Design the core of a Bernoulli gripper. Heights run up from its flat working face; the sheet hangs 0.5 mm below.

- Nozzle: 45 mm head, shoulder seated at 5; above it a 41.95 mm pilot, 4.5 long, with O-ring, then M40×1 ending at 16. Jets leave the head's side at 3.5, tilted 10° down, and must reach the gap fast.
- M5 elbow: on the axis, face-sealed at 24.
- Three brackets, 120° apart, feet at 4, inner ends hollowed to 33.15 radius. Each takes an M3 countersunk screw from below at 36.5 radius and two sliding 2.5 mm dowels at 41.5, ±3 sideways.
- Ring outside: 95.5 mm bore at 0.5 to 1.1, opening to 101 at 4. Its 4.5 mm radius tabs, centred at 47.5 under the brackets, locate here. Air exits upward between.
- Six 5 × 1 mm spacers on a 76 mm circle, touching the sheet.

6 bar inside; 300 yearly.

Nearly every surface is round about one axis, so the body is turned from 6061-T6 bar at both ends, then milled for the holes, pockets and notches.

The recess slopes from 46 mm across at the nozzle seat to 64 mm at the face, 29° to the sheet. Jets tilted 10° meet it at 19° and follow it, and a 10 mm radius leads them into the gap. The face is flat to 86 mm, then the underside tapers up to a 0.5 mm rim at 95 mm, so spent air can turn upward past the ring.

A 66 mm drum holds the air chamber and fits the brackets' hollow ends with 0.15 mm to spare. Its roof is 3 mm thick; as a clamped plate at 6 bar it sees about 20 MPa. A boss gives the M5 port 7 mm of depth.

Spacer pockets are 0.5 mm deep, which leaves 0.5 mm standing out. Notches of 4.55 mm radius centre the ring by its tabs.

The part in build123d (millimetres):

```python
"""Body."""

import math
from build123d import *

ARMS = 3
EDGE = 0.5  # chamfer on the drum and boss, and width of the seal bore's lead-in
LEAD_IN = 0.3  # chamfer on thin edges and tapped holes
ROOT = 0.4  # radius in turned shoulders
GAP = 0.5  # working face to the work, kept by the spacers whatever the pads do
PAD_T = 2  # soft pads under the ring's rim, which also touch the work
SPACERS, SPACER_R, SPACER_D, SPACER_T = 6, 38, 5, 1
POCKET_D, POCKET_DEPTH = SPACER_D + 0.2, SPACER_T - GAP
RING_OD = 124
RING_RIM_T = 2.5
RING_SCREW_R, TAB_R, TAB_ROOT = 47.5, 4.5, 2.5  # tabs under the brackets
DISC_D, DISC_T = 95, PAD_T + RING_RIM_T - GAP
RIM_T, FLAT_D = 0.5, 86  # the underside tapers from the flat face to a thin rim
DRUM_D, DRUM_H = 66, 16
BOSS_D, BOSS_H = 30, 4
RECESS_D, RECESS_FLOOR_D, RECESS_H, RECESS_BLEND = 64, 46, 5, 10
PILOT_D, PILOT_H = 42, 5  # seal bore
NOZZLE_THREAD = 40
CHAMBER_TOP, CHAMBER_RELIEF_D, CHAMBER_RELIEF_W = 17, 40.4, 1.5
PORT_D = 5
BODY_SCREW_R = 36.5
NOTCH_R = TAB_R + 0.05  # three close notches centre and clock the ring by its tabs
BODY_H = DISC_T + DRUM_H + BOSS_H
DOWEL_D = 2.5
DOWEL_R = 41.5
DOWEL_PITCH = 6
DOWEL_SLIP_D = 2.52
M3_CLEAR = 3.4
M3_SINK = 7
UP = (Align.CENTER, Align.CENTER, Align.MIN)


def hole_centres(*patterns):
    """The centres of nested hole patterns."""
    places = [Location()]
    for pattern in patterns:
        places = [outer * inner for outer in places for inner in pattern.local_locations]
    return [(place.position.X, place.position.Y) for place in places]


DISC_DOWEL_HOLES = hole_centres(PolarLocations(DOWEL_R, ARMS), GridLocations(0, DOWEL_PITCH, 1, 2))
POCKETS = hole_centres(PolarLocations(SPACER_R, SPACERS, 180 / SPACERS))


def underside():
    """The face z = 0, seen from below."""
    return Plane((0, 0, 0), x_dir=(1, 0, 0), z_dir=(0, 0, -1))


def corners(sketch, *points):
    return sketch.vertices().filter_by(lambda v: any(math.dist((v.X, v.Y), p) < 1e-4 for p in points))


def body_section():
    """Half section of the body: radius and height."""
    drum_top, seat = DISC_T + DRUM_H, RECESS_H + PILOT_H
    with BuildSketch() as section:
        with BuildLine():
            Polyline(
                (RECESS_D / 2, 0), (FLAT_D / 2, 0), (DISC_D / 2, DISC_T - RIM_T), (DISC_D / 2, DISC_T),
                (DRUM_D / 2, DISC_T), (DRUM_D / 2, drum_top - EDGE), (DRUM_D / 2 - EDGE, drum_top),
                (BOSS_D / 2, drum_top), (BOSS_D / 2, BODY_H - EDGE), (BOSS_D / 2 - EDGE, BODY_H),
                (PORT_D / 2 + LEAD_IN, BODY_H), (PORT_D / 2, BODY_H - LEAD_IN), (PORT_D / 2, CHAMBER_TOP),
                (CHAMBER_RELIEF_D / 2, CHAMBER_TOP), (CHAMBER_RELIEF_D / 2, CHAMBER_TOP - CHAMBER_RELIEF_W),
                (NOZZLE_THREAD / 2, CHAMBER_TOP - CHAMBER_RELIEF_W), (NOZZLE_THREAD / 2, seat + LEAD_IN),
                (NOZZLE_THREAD / 2 + LEAD_IN, seat), (PILOT_D / 2, seat),
                (PILOT_D / 2, RECESS_H + 2 * EDGE), (PILOT_D / 2 + EDGE, RECESS_H),
                (RECESS_FLOOR_D / 2, RECESS_H), close=True)
        make_face()
        fillet(corners(section, (RECESS_D / 2, 0)), RECESS_BLEND)
        fillet(corners(section, (DRUM_D / 2, DISC_T), (BOSS_D / 2, drum_top), (PILOT_D / 2, seat)), ROOT)
    return section.sketch


def disc_outline():
    with BuildSketch() as outline:
        Circle(DISC_D / 2)
        with PolarLocations(RING_SCREW_R, ARMS):
            Circle(NOTCH_R, mode=Mode.SUBTRACT)
        fillet(outline.vertices(), TAB_ROOT)
    return outline.sketch


with BuildPart() as body:
    revolve(Plane.XZ * body_section(), Axis.Z)
    with BuildSketch():
        Circle(RING_OD / 2)
        add(disc_outline(), mode=Mode.SUBTRACT)
    extrude(amount=DISC_T, mode=Mode.SUBTRACT)
    with Locations(underside()), PolarLocations(BODY_SCREW_R, ARMS):
        CounterSinkHole(M3_CLEAR / 2, M3_SINK / 2, DISC_T, 90)
    with Locations((0, 0, DISC_T)), Locations(*DISC_DOWEL_HOLES):
        CounterSinkHole(DOWEL_SLIP_D / 2, DOWEL_D / 2 + LEAD_IN, DISC_T, 90)
    with Locations(*POCKETS):
        Cylinder(POCKET_D / 2, POCKET_DEPTH, align=UP, mode=Mode.SUBTRACT)

result = body.part
```
